This beam crosses a tracked tractor's chassis at the rear and carries both track units, which slide along it to change the track width. We need ten a year.

Measure from the beam's middle. Two chassis plates, 25 thick and centred at ±461, rest on it; it passes through openings in them, 122 × 162 (height) with 24 mm corners. Each track hangs on a sleeve with 126 × 166 (height) inside. A 3 mm bronze strip lies under the beam and another on one side, and the opposite faces need 3 mm of room. The sleeve's inner end moves between 474 and 1,074; keep at least 240 in it. Nothing may reach past 1,350.

Blocks 25.4 thick lie against the front face, with 18 mm holes at ±372 and ±415, at mid-height, to locate the beam.

At the widest setting each track pushes up with 94 kN at 1,500. It works in mud and takes shocks.

The sleeve, less strips and room, leaves a section of 120 × 160. The open question is what fills it.

The moment at a chassis plate is 94 kN × (1,500 − 461) = 98 kNm. A solid bar with 24 mm corners has a modulus of 477,000 mm³ and sees 205 MPa. A box with 16 mm walls would see 339 and bend two thirds further, which I avoid in a beam that takes shocks. Quenched and tempered 42CrMo4 yields at about 500 MPa in this thickness, where S355 would give under 300. So it is solid 42CrMo4 bar, and nothing is welded to it.

It is sawn to 2,650, which leaves 251 in the sleeve at the widest setting. Four M16 threads, 24 deep, enter the front face at mid-height. That is the neutral axis, so the holes cost almost no bending strength. Besides sawing, drilling and tapping it needs milling along its whole length: bar of this size comes oversize and with nearly square corners, and the openings in the chassis plates leave only 2 mm of play. So its four long faces are milled to 120 × 160 and its corners to 24 mm.

The part in build123d (millimetres):

```python
"""Rear gauge beam. It lies along z from one end at z = 0, so its middle is at z = 1325; y points up, and the front face is at x = -60."""

import math
from build123d import *

def both(value):
    return -value, value


PITCH = {3: 0.5, 4: 0.7, 5: 0.8, 6: 1, 8: 1.25, 10: 1.5, 12: 1.75, 16: 2, 20: 2.5, 24: 3}
BEAM_REACH = 1325
BEAM_W = 120
BEAM_H = 160
BEAM_R = 24
BEAM_SCREW_X = (372, 415)
LEFT = (1, 0, 0)


def closed(spans):
    """A face from the start, middle and end of each corner's arc, with straight lines between the arcs."""
    edges = []
    for (start, middle, end), (following, _, _) in zip(spans, spans[1:] + spans[:1]):
        if (end - start).length > 1e-6:
            edges.append(Edge.make_three_point_arc(start, middle, end))
        if (following - end).length > 1e-6:
            edges.append(Edge.make_line(end, following))
    face = Face(Wire(edges))
    return face if face.normal_at().Z > 0 else -face


def contour(corners, radius=0):
    """A polygon of corners (x, y) or (x, y, corner radius)."""
    points, spans = [Vector(*c[:2]) for c in corners], []
    for k, corner in enumerate(corners):
        r, here = corner[2] if len(corner) > 2 else radius, points[k]
        before, after = (points[k - 1] - here).normalized(), (points[(k + 1) % len(points)] - here).normalized()
        half = math.radians(before.get_angle(after)) / 2
        spans.append((here + before * (r / math.tan(half)), here + (before + after).normalized() * (r / math.sin(half) - r), here + after * (r / math.tan(half))))
    return closed(spans)


def oblong(x0, x1, y0, y1, radius=0):
    return contour([(x0, y0), (x1, y0), (x1, y1), (x0, y1)], radius)


def disc(diameter, x=0, y=0):
    return Face(Wire.make_circle(diameter / 2, Plane((x, y, 0))))


def plate(thickness, outline, holes=(), windows=()):
    """A flat piece on z = 0 with round holes (x, y, d) and cut-outs."""
    with BuildPart() as part:
        with BuildSketch():
            add(outline)
            for cut in [*(disc(d, x, y) for x, y, d in holes), *windows]:
                add(cut, mode=Mode.SUBTRACT)
        extrude(amount=thickness)
    return part.part


def tapped(at, way, size, depth, drilled=None):
    """The room of a blind tapped hole: the thread, the core below it (three pitches, if not drilled deeper) and the drill's point."""
    core, floor = (size - PITCH[size]) / 2, drilled or depth + 3 * PITCH[size]
    section = contour([(0, 0), (size / 2, 0), (size / 2, depth), (core, depth), (core, floor), (0, floor + 0.6 * core)])
    return Plane(at, z_dir=way) * Solid.revolve(Plane.XZ * section, 360, Axis.Z)


def beam_screws():
    return [BEAM_REACH + x for reach in BEAM_SCREW_X for x in both(reach)]


bodies = [plate(2 * BEAM_REACH, oblong(*both(BEAM_W / 2), *both(BEAM_H / 2), BEAM_R))]
less = [tapped((-BEAM_W / 2, 0, at), LEFT, 16, 24) for at in beam_screws()]

with BuildPart() as part:
    add(bodies)
    if less:
        add(less, mode=Mode.SUBTRACT)

result = part.part
```
